This link carries torque from a left powered knee to the shin cuff. Datum: knee axis and the output bearing's inner-ring face; depth runs toward the leg; 0° is up the leg.

It clamps that ring (bore 50 mm). Carrier: pilot 20 x 3, six M4 on 30 from 30°, 4 mm dowels at ±60°, 6 proud.

Retainer lip: radius 27.3–29, to depth 5.2. Code ring 86 x 98 x 1.5: 0.6 from a read head at depth 3.6. Thigh link: depth 2.5, with 2 mm felt, radius 49.5–53.5.

Housing lugs at 0° and 180°, radius 36.5, 6 wide, 20° long, to depth 9.7: stop at straight and 124°, 2.5 kN. Buffers (9 x 10 x 6) meet the 0° lug 4° sooner.

Cuff inserts, M4: 110 down, 5 and 26 forward; 199 down, 4 and 21 forward. Cuff force: 110 N, 166 down, depth 89. Sweat. 100 yearly.

The cuff force acts about 80 mm beside the link, so it twists it with 110 × 0.08 = 8.8 N m while bending it. I mill it 8 mm thick from 7075, and pocket the leg side into a truss under a 1.5 mm outer skin. Sweat pits bare 7075, so the link gets a chromate conversion coat all over, under 1 µm thick, which spares the fits. Then it is painted, with its hub, bores, grooves and slots masked. Solid 10 mm bars lie under the screw pairs. The front wall by the knee is 4 mm, widening to 7, because all the twist passes there; I estimate 115 MPa, to be tested. The straight stop asks more: 2.5 kN × 36.5 mm = 91 N m, of which the motor gives 110 × 0.166 = 18 and the swinging leg 73, through the cuff. That is 440 N there and four times the stress, 460 MPa, where 7075-T6 yields near 500. So the test must go to 440 N before anyone wears the link, and the wall must grow if it takes a set.

A 54 mm hub stands 4.2 mm proud to clamp the bearing ring. That sets the face 1.7 mm from the thigh link, so the 2 mm felt is squeezed. The code ring lies flush in a 1.5 mm groove, which gives the read head its 0.6 mm.

The lug slots are 7 mm wide and 6 deep, and leave a 2 mm floor. The buffer seats are wider than their slot, so the buffers cannot slide out along it and have room to bulge.

The model, in build123d:

```python
"""Shank link left. The knee axis is z, pointing away from the leg; x runs up the leg and y forward. The brief's datum face lies at z = -9.5."""

import math
from functools import cache
from build123d import *

KNEE_RANGE = 120
THIGH_T = 12
SHANK_T, SHANK_R, SHANK_STEP, SHANK_L = 8, 52, 2, 315  # thickness
LINK_GAP = 1.7
SHANK_Z = -THIGH_T - LINK_GAP
SHANK_BACK = SHANK_Z - SHANK_T
FLOOR, WALL, CORNER, FINE_CORNER = 1.5, 2, 3.2, 1.6  # of the pockets behind the link; the fine corner is for the slots and buffer seats in its outer face
LEAD_IN = 0.5
SHANK_FRONT = ((-5, SHANK_R), (-255, 25))
SHANK_REAR = ((-33, -39), (-256, -22))
SHANK_CREASE = ((-53, -9), (-266, -5))
SHANK_SCREWS = ((-110, 5), (-110, 26), (-199, 4), (-199, 21))
CROSS_BAR = 10  # solid under each pair of screws
ROOT_WALL, ROOT_LAND = 4, 7  # the shank link's front wall between the knee and the first pair of screws, and where it meets their bar
BEARING_Z = -9.5
LABYRINTH_R = (27, 30.2)
LABYRINTH_DEPTH = 1.5
STOP_R, STOP_DEPTH, STOP_PLAY, LUG_W, LUG_ANGLE = 36.5, 6, 0.5, 6, 10
STOP_LUG = 180
BUFFER_LUG = 0
STOP_PAD_W, STOP_PAD_L, PAD_BULGE, PAD_GIVE = 9, 10, 0.6, 4
GLUE = 0.03
OUTPUT_R, OUTPUT_ANGLES, DOWEL_ANGLES = 15, [30 + 60 * k for k in range(6)], (60, 300)
DOWEL_D = 4
PILOT_R = 10
PILOT_DEPTH = 9
ENCODER_R = (43, 49)
ENCODER_T = 1.5
CLEAR = {2: 2.4, 2.5: 2.9, 3: 3.4, 4: 4.5}
LOW = (Align.CENTER, Align.CENTER, Align.MIN)
UNDER = Rot(180, 0, 0)


def polar(r, angle):
    return r * math.cos(math.radians(angle)), r * math.sin(math.radians(angle))


def ring_of(r, angles):
    return [polar(r, a) for a in angles]


def along(edge, x, inset=0):
    """The point at x on a straight edge, moved by inset in y."""
    (x0, y0), (x1, y1) = edge
    return x, y0 + (y1 - y0) * (x - x0) / (x1 - x0) + inset


def outline(*corners, r=0):
    """A face through corners (x, y) or (x, y, radius)."""
    with BuildSketch() as sketch:
        Polygon(*[c[:2] for c in corners], align=None)
        for corner in corners:
            radius = corner[2] if len(corner) > 2 else r
            if radius:
                fillet(sketch.vertices().sort_by_distance(corner[:2])[0], radius)
    face = sketch.face()
    return face if face.normal_at().Z > 0 else -face


def at_z(z, *faces):
    return [Pos(0, 0, z) * face for face in faces]


def turned(profile):
    """The solid that a profile of (radius, z) or (radius, z, fillet) sweeps about z."""
    return Solid.revolve(Plane.XZ * outline(*profile), 360, Axis.Z)


def countersunk(d, depth):
    """A clearance hole below z = 0 for an ISO 10642 head."""
    head, hole = 1.12 * d, CLEAR[d] / 2
    return turned([(0, 0), (head, 0), (hole, hole - head), (hole, -depth), (0, -depth)])


def reamed(d, depth, mouth=0.3):
    """A hole below z = 0 with a lead-in."""
    return turned([(0, 0), (d / 2 + mouth, 0), (d / 2, -mouth), (d / 2, -depth), (0, -depth)])


def places(points, z, turn=Location()):
    return [Pos(x, y, z) * turn for x, y in points]


def band(start, heading, moves, t):
    """The section of a strip t thick. Its middle line is a row of straights (a length) and bends (radius, degrees to the left)."""
    spot, sides = Vector(*start), ([], [])
    beside = lambda p, h, way: p + Vector(*polar(way * t / 2, h + 90))
    ends = [Edge.make_line(beside(spot, heading, 1), beside(spot, heading, -1))]
    for move in moves:
        if isinstance(move, tuple):
            radius, turn = move
            centre = spot + Vector(*polar(math.copysign(radius, turn), heading + 90))
            stops = [(centre + (spot - centre).rotate(Axis.Z, f * turn), heading + f * turn) for f in (0, 0.5, 1)]
        else:
            stops = [(spot, heading), (spot + Vector(*polar(move, heading)), heading)]
        for side, way in zip(sides, (1, -1)):
            points = [beside(p, h, way) for p, h in stops]
            side.append(Edge.make_line(*points) if len(points) == 2 else Edge.make_three_point_arc(*points))
        spot, heading = stops[-1]
    ends.append(Edge.make_line(beside(spot, heading, 1), beside(spot, heading, -1)))
    return Face(Wire([*ends, *sides[0], *sides[1]]))


def with_disc(radius, front_angle, rear_angle, corners):
    """A link's outline: the knee disc, and corners from the front edge round to the rear edge."""
    start, end = polar(radius, front_angle), polar(radius, rear_angle)
    with BuildSketch() as sketch:
        with BuildLine():
            Polyline(start, *[c[:2] for c in corners], end)
            ThreePointArc(end, (-math.copysign(radius, corners[0][0]), 0), start)
        make_face()
        for x, y, r in (*corners, (*end, 6)):
            if r:
                fillet(sketch.vertices().sort_by_distance((x, y))[0], r)
    face = sketch.face()
    return face if face.normal_at().Z > 0 else -face


@cache
def shank_outline():
    return with_disc(SHANK_R, 96, -130, [(*SHANK_FRONT[1], 150), (-SHANK_L, 4.2, 3.8), (-SHANK_L, -4.2, 3.8), (-273, -7.5, 8), (*SHANK_REAR[1], 8)])


@cache
def shank_step():
    (x0, y0), (x1, y1) = SHANK_CREASE
    return outline((x0, y0, 5.5), (x1, y1, 10), (-292, -14, 5.5), (-262, -36, 5.5), (-26, -56, 5.5), (-36, -38.5, 5.5), (-47, -25, 5.5))


@cache
def shank_pockets():
    """A truss behind the front band."""
    up = lambda x, wall=WALL: along(SHANK_FRONT, x, -wall)
    down = lambda x: along(SHANK_CREASE, x, 1.6)
    a, b, bar = SHANK_SCREWS[0][0], SHANK_SCREWS[2][0], CROSS_BAR / 2
    cells = [(up(-30, ROOT_WALL), (-52, 20), down(-56), up(a + bar + 4, ROOT_WALL)), (down(-61), down(a + bar), up(a + bar, ROOT_LAND)),
             (up(a - bar), down(a - bar), down(-153)), (up(a - bar - 3), along(SHANK_CREASE, -155, 3), up(b + bar + 3)), (down(-157), down(b + bar), up(b + bar)),
             (up(b - bar), down(b - bar), down(-262), (-296, -1), (-296, 7), up(-246))]
    return [outline(*cell, r=CORNER) for cell in cells]


@cache
def shank_rear_pocket():
    return outline(along(SHANK_CREASE, -56, -0.4), along(SHANK_CREASE, -266, -0.4), along(SHANK_REAR, -254, WALL), along(SHANK_REAR, -42, WALL), r=CORNER)


STOP_SWEEP = (-KNEE_RANGE - PAD_GIVE - LUG_ANGLE, LUG_ANGLE)  # how far a lug's ends go in the shank link, from its middle at the straight leg
PAD_FACES = (BUFFER_LUG + STOP_SWEEP[0] + PAD_GIVE, BUFFER_LUG + STOP_SWEEP[1] - PAD_GIVE)
PAD_HALF = math.degrees(STOP_PAD_L / 2 / STOP_R)
PAD_ANGLES = (PAD_FACES[0] - PAD_HALF, PAD_FACES[1] + PAD_HALF)


def sector(radii, a0, a1, r):
    with BuildSketch() as sketch:
        add(band(polar(sum(radii) / 2, a0), a0 + 90, [(sum(radii) / 2, a1 - a0)], radii[1] - radii[0]))
        if r:
            fillet(sketch.vertices(), r)
    face = sketch.face()
    return face if face.normal_at().Z > 0 else -face


@cache
def shank_disc_pockets():
    """Inside and outside the buffers' slot."""
    clear, first, last = LUG_W / 2 + STOP_PLAY + WALL, PAD_FACES[0] + 2, PAD_FACES[1] - 2
    return [sector(radii, first, last, CORNER) for radii in ((22, STOP_R - clear), (STOP_R + clear, SHANK_R - WALL))]


def on_stop_circle(middle, first, last, width, corner):
    return sector((STOP_R - width / 2, STOP_R + width / 2), middle + first, middle + last, corner)


def stop_slots():
    return [on_stop_circle(lug, *STOP_SWEEP, LUG_W + 2 * STOP_PLAY, FINE_CORNER) for lug in (STOP_LUG, BUFFER_LUG)]


def stop_pad_seats():
    """They are wider than the slot, and so shut the buffers in, with room to bulge."""
    half = PAD_HALF + math.degrees(GLUE / STOP_R)
    return [on_stop_circle(angle, -half, half, STOP_PAD_W + 2 * PAD_BULGE, FINE_CORNER) for angle in PAD_ANGLES]


def annulus(inner, outer):
    return Face(Wire.make_circle(outer), [Wire.make_circle(inner)])


@cache
def make_shank_link_left():
    hub = BEARING_Z - SHANK_Z
    with BuildPart() as link:
        extrude(at_z(SHANK_Z, shank_outline()), -SHANK_T)
        extrude(at_z(SHANK_Z, shank_step()), -SHANK_STEP, mode=Mode.SUBTRACT)
        # Hub, grooves and pockets
        with Locations((0, 0, SHANK_Z)):
            Cylinder(LABYRINTH_R[0], hub, align=LOW)  # clamps the bearing's inner ring
        extrude(at_z(SHANK_Z, annulus(*LABYRINTH_R)), -LABYRINTH_DEPTH, mode=Mode.SUBTRACT)
        extrude(at_z(SHANK_Z, annulus(*ENCODER_R)), -ENCODER_T, mode=Mode.SUBTRACT)
        extrude(at_z(SHANK_Z, *stop_slots()), STOP_DEPTH, dir=(0, 0, -1), mode=Mode.SUBTRACT)
        extrude(at_z(SHANK_Z, *stop_pad_seats()), STOP_DEPTH, dir=(0, 0, -1), mode=Mode.SUBTRACT)
        extrude(at_z(SHANK_Z - FLOOR, *shank_pockets()), -SHANK_T, mode=Mode.SUBTRACT)
        extrude(at_z(SHANK_Z - SHANK_STEP - FLOOR, shank_rear_pocket()), -SHANK_T, mode=Mode.SUBTRACT)
        extrude(at_z(SHANK_Z - ENCODER_T - FLOOR, *shank_disc_pockets()), -SHANK_T, mode=Mode.SUBTRACT)
        with Locations((0, 0, BEARING_Z)):
            add(reamed(2 * PILOT_R, PILOT_DEPTH, LEAD_IN), mode=Mode.SUBTRACT)
        with Locations(*places(ring_of(OUTPUT_R, DOWEL_ANGLES), BEARING_Z)):
            add(reamed(DOWEL_D + 0.02, hub + SHANK_T), mode=Mode.SUBTRACT)
        with Locations(*places(ring_of(OUTPUT_R, OUTPUT_ANGLES), SHANK_BACK, UNDER)):
            add(countersunk(4, hub + SHANK_T), mode=Mode.SUBTRACT)
        with Locations(*places(SHANK_SCREWS, SHANK_Z)):
            Hole(CLEAR[4] / 2)
    return link.part


result = make_shank_link_left()
```
